- Closes the outer end of a drone's arm and holds its navigation lamp, which shines outward.
- Datum: the tube's end face on its axis; x outward.
- Arm tube: 40 outside, 36 inside, with level 3.4 mm holes through both sides at x −9. A metal sleeve, 45 across, ends flush with the tube and has the same holes. Its top is a flat seat, 36 wide and 21.5 above the axis.
- Lamp board: 24 across, 1.6 thick, with parts on its front and a 2 mm lead from the back, out of the tube.
- Clear lens: 27.9 across with a 2 mm rim, 5 high in all.
- The cap has to come off for access to the lamp's lead.
- Loads are only knocks in handling. Rain and −10 to 40 °C.
- 600 a year.

The cap needs a good fit in the tube, threads and a stepped seat for the lamp. Milling 6061-T6 gives all three without a tool.

A spigot of 35.8 mm reaches 16 mm into the tube. Its 25 mm bore leaves a 5.4 mm wall, enough for an M3 thread from each side at x −9, so two screws hold the cap and release it.

From the front, a 28 mm seat takes the lens and a 24.5 mm bore the board. The board rests on a 2 mm web at x 5, which leaves 4.4 mm between it and the lens for the lamps. A 14 mm hole in the web passes the lead.

The body is 46 mm across, so it covers the ends of tube and sleeve, except the two corners of the sleeve's flat seat, which stand out by 5 mm. The body tapers over its last 4 mm. It has five shallow flutes, and a lug underneath with a 5 mm cross hole 30 mm from the axis.

The part in CadQuery (millimetres):

```python
"""End cap."""

import cadquery as cq

LEAD = 0.5  # lead-in chamfer
TUBE_D, TUBE_WALL = 40, 2
LAMP_BOARD_D = 24
TUBE_END = 50
CAP_SCREW_X = 41
CAP_D, CAP_L, CAP_SPIGOT_L, LENS_D, LENS_X, LAMP_X = 46, 16, 16, 28, 11, 5


def make_end_cap():
    r, eye = CAP_D / 2, -30
    rim = CAP_L - 4

    # A disc with a rectangular rib, blended where they meet
    rib = cq.Workplane("YZ").center(0, (eye - 6) / 2).rect(18, 6 - eye).extrude(rim)
    piece = (
        cq.Workplane("YZ").circle(r).extrude(rim)
        .union(rib)
        .edges("|X")
        .edges(cq.selectors.BoxSelector((0, -10, -22), (rim, 10, -20)))
        .fillet(3.2)
        .faces("<Z").edges("|Y").fillet(5.9)
    )

    # Tapered front with grip flutes
    front = cq.Solid.makeCone(r - 1, r - 5, 4, cq.Vector(rim, 0, 0), cq.Vector(1, 0, 0))
    flutes = (
        cq.Workplane("YZ", origin=(3, 0, 0))
        .polarArray(r + 2, -30, 240, 5)
        .circle(9 / 2)
        .extrude(CAP_L)
    )
    piece = piece.union(cq.Workplane(obj=front)).cut(flutes)

    # Spigot that enters the tube
    spigot = (
        cq.Workplane("YZ", origin=(-CAP_SPIGOT_L, 0, 0))
        .circle((TUBE_D - 2 * TUBE_WALL - 0.2) / 2)
        .extrude(CAP_SPIGOT_L)
        .faces("<X").edges().chamfer(LEAD)
    )
    piece = piece.union(spigot)

    # Bores for the lens, the lamp board and the light
    def bore(d, x0, x1):
        return cq.Workplane("YZ", origin=(x0, 0, 0)).circle(d / 2).extrude(x1 - x0)

    piece = (
        piece.cut(bore(25, -CAP_SPIGOT_L, LAMP_X - 2))
        .cut(bore(LENS_D, LENS_X, CAP_L))
        .faces(">X").edges(cq.selectors.RadiusNthSelector(0)).chamfer(LEAD)
        .cut(bore(LAMP_BOARD_D + 0.5, LAMP_X, CAP_L))
        .cut(bore(14, 0, CAP_L))
    )

    # Cross holes for the screws and the eye
    screws = cq.Workplane("XZ").center(CAP_SCREW_X - TUBE_END, 0).circle(3 / 2).extrude(r, both=True)
    eye_hole = cq.Workplane("XZ").center(CAP_L / 2 - 2, eye).circle(5 / 2).extrude(9, both=True)
    return piece.cut(screws).cut(eye_hole)


result = make_end_cap()
```
